In a battery lid, this disc is the last safety stage and also carries 3 A in normal use. Heights are from the underside of its rim.

Its rim is clamped in a gasket pocket just under 16 mm across. A conductive ring, 11 in bore, lies on top. A plastic ring, 8.6 in bore and 0.3 thick, lies below. Under that is an aluminium plate with its top at -0.3. The disc is laser-welded to the plate's centre, on a solid spot 1.5 mm across that tears free at 19 N.

Gas presses from below. Between 1.0 and 1.4 MPa the disc must pull that centre off and break the circuit. Between 1.9 and 2.5 MPa it must burst open, with no loose piece. Above it there is free height up to 1.5. Build quantity: 5 million a year.

Aluminium 1050-H14 welds to the aluminium plate and withstands the electrolyte at the positive pole. The disc is blanked from 0.3 mm strip at 15.8 across, and one punch forms the dish and coins the score.

The dish drops 0.3 to touch the plate. Its flat bottom, about 2.4 across, covers the 1.5 weld spot. Gas pushes the dish up and tears the centre away, at an estimated 1.2 MPa.

The score is a V in the upper face, 6.5 across, so it lies outside the dish and clear of the 8.6 ring. It leaves 0.085 of metal. At 2.2 MPa the area inside it takes 2.2 x 33 mm² = 73 N, which I expect to burst it. It runs for 300°, and the remaining 60°, 3.4 mm long, is the hinge that keeps the flap.

Both pressures are estimates. Score depth must hold to 0.005, with pressure tests on each coil.

The model, in CadQuery:

```python
"""Vent disc. Dished down to the interrupt plate; the score bursts at about 2.2 MPa and leaves a hinge."""

import math

import cadquery as cq

CAN_R = 9
STEEL = 0.25
DISC = 0.3
PLAY = 0.15  # a side, round a disc in its pocket; the gasket's wall has half inside and half outside
GASKET_T = 0.7
DISC_BEND = 0.75
DISH_FLAT_D = 2.6
DISH_D = 5.6
SCORE_D, SCORE_ARC = 6.5, 300
SCORE_LEFT = 0.085
INNER_GASKET_T = 0.3
BORE_R = CAN_R - STEEL
DISC_R = BORE_R - GASKET_T - PLAY


def hat(top_d, foot_d, height, thickness, bend, flange_d):
    """A flange on z = 0 with a conical dish below it; diameters are to the middle of the sheet."""
    slope = math.atan2(-height, (foot_d - top_d) / 2)
    shift = thickness / 2 * math.tan(slope / 2)

    # corners of the sheet's two sides, at the dish's floor and at its rim
    floor_under = (top_d / 2 + shift, height)
    floor_over = (top_d / 2 - shift, height + thickness)
    rim_under = (foot_d / 2 + shift, 0)
    rim_over = (foot_d / 2 - shift, thickness)

    def corners(a, b):
        return cq.selectors.NearestToPointSelector((*a, 0)) + cq.selectors.NearestToPointSelector((*b, 0))

    section = (
        cq.Sketch()
        .polygon(
            [
                (0, height),
                floor_under,
                rim_under,
                (flange_d / 2, 0),
                (flange_d / 2, thickness),
                rim_over,
                floor_over,
                (0, height + thickness),
                (0, height),
            ]
        )
        .vertices(corners(floor_over, rim_under))
        .fillet(bend - thickness / 2)
        .reset()
        .vertices(corners(floor_under, rim_over))
        .fillet(bend + thickness / 2)
        .reset()
    )
    return cq.Workplane("XZ").placeSketch(section).revolve(360, (0, 0), (0, 1))


sheet = hat(DISH_FLAT_D, DISH_D, -INNER_GASKET_T, DISC, DISC_BEND, 2 * DISC_R)

depth = DISC - SCORE_LEFT
score = (
    cq.Workplane("XZ")
    .polyline(
        [
            (SCORE_D / 2, SCORE_LEFT),
            (SCORE_D / 2 + depth / 2, DISC),
            (SCORE_D / 2 - depth / 2, DISC),
        ]
    )
    .close()
    .revolve(SCORE_ARC, (0, 0), (0, 1))
)

result = sheet.cut(score)
```
